Two people lift a 25 kg underwater ROV by a handle on each side of its top, and this part is the handle's body, 80 a year, used wet and with gloves. It stands on two flat pads 6 mm thick, through which 4.8 x 32 mm tapping screws come up at 99.5 mm either side of the middle, while 18 mm washers lie on the same pads at 119 mm. A grip strip of 144 x 15 x 6 mm is screwed under the bar with 2.9 x 16 mm screws at -40, 0 and 40 mm, fingers need 20 mm between the strip and the level of the pads, and the hand may pull up with 240 N.

With 240 N at mid-span and feet 199 mm apart, the bar sees 240 x 199 / 4 = 11.9 N m. I make it 16 mm deep in 15 mm polypropylene sheet. Less the width of a grip screw's hole, that gives about 22 MPa, against a yield near 30 MPa. A real hand spreads the load and lowers it.

The whole shape is one routed outline. The bar's underside is 29 mm above the pads, which leaves 23 mm under the strip. Sloping shoulders lead into legs 17 mm wide, which end at 108 mm and so clear the washers, whose edges begin at 110 mm.

Each foot has a 3.6 mm pilot 28 mm deep, for the 26 mm of screw that passes the pad. Three 2.2 mm pilots, 12 mm deep, take the strip's screws.

CAD program (build123d, mm):

```python
"""Handle, drawn lying flat: x runs along the bar from its middle, y up from the top of the pads, z through the sheet."""

import math
from build123d import *

SIDES = (-1, 1)  # the two feet, along x
STARBOARD = (0, -1, 0)  # in this drawing, down toward the pads
SHEET = 15
SCREW_L = 32
PILOT_D = 3.6
PAD_T = 6
HANDLE_LEG = 99.5
HANDLE_HALF = [(75, 29, 8), (91, 18, 8), (91, 0), (108, 0), (108, 27, 8), (83, 45, 8)]
GRIP_SCREWS = (-40, 0, 40)


def facing(at, way, x=None):
    """The place at `at` whose z axis points along `way`."""
    return Plane(origin=at, z_dir=way, x_dir=x).location


def outline(corners):
    """The face inside corners (x, y) or (x, y, radius)."""
    spots, edges, ends = [Vector(*c[:2]) for c in corners], [], []
    for k, corner in enumerate(corners):
        here = spots[k]
        back, on = (spots[k - 1] - here).normalized(), (spots[(k + 1) % len(spots)] - here).normalized()
        if len(corner) == 2:
            ends.append((here, None, here))
            continue
        half = math.acos(back.dot(on)) / 2
        leg = corner[2] / math.tan(half)
        ends.append((here + back * leg, here + (back + on).normalized() * corner[2] * (1 / math.sin(half) - 1), here + on * leg))
    for (start, middle, end), after in zip(ends, ends[1:] + ends[:1]):
        if middle is not None:
            edges.append(Edge.make_three_point_arc(start, middle, end))
        if (after[0] - end).length > 1e-6:
            edges.append(Edge.make_line(end, after[0]))
    face = Face(Wire(edges))
    return face if face.normal_at().Z > 0 else -face


def upright(half):
    """Corners on both sides of the y axis."""
    return [*half, *[(-c[0], *c[1:]) for c in reversed(half)]]


with BuildPart() as handle:
    extrude(outline(upright(HANDLE_HALF)), SHEET)
    with Locations(*[facing((s * HANDLE_LEG, 0, SHEET / 2), STARBOARD) for s in SIDES]):
        Hole(PILOT_D / 2, SCREW_L - PAD_T + 2)
    with Locations(*[facing((x, HANDLE_HALF[0][1], SHEET / 2), STARBOARD) for x in GRIP_SCREWS]):
        Hole(1.1, 12)

result = handle.part
```
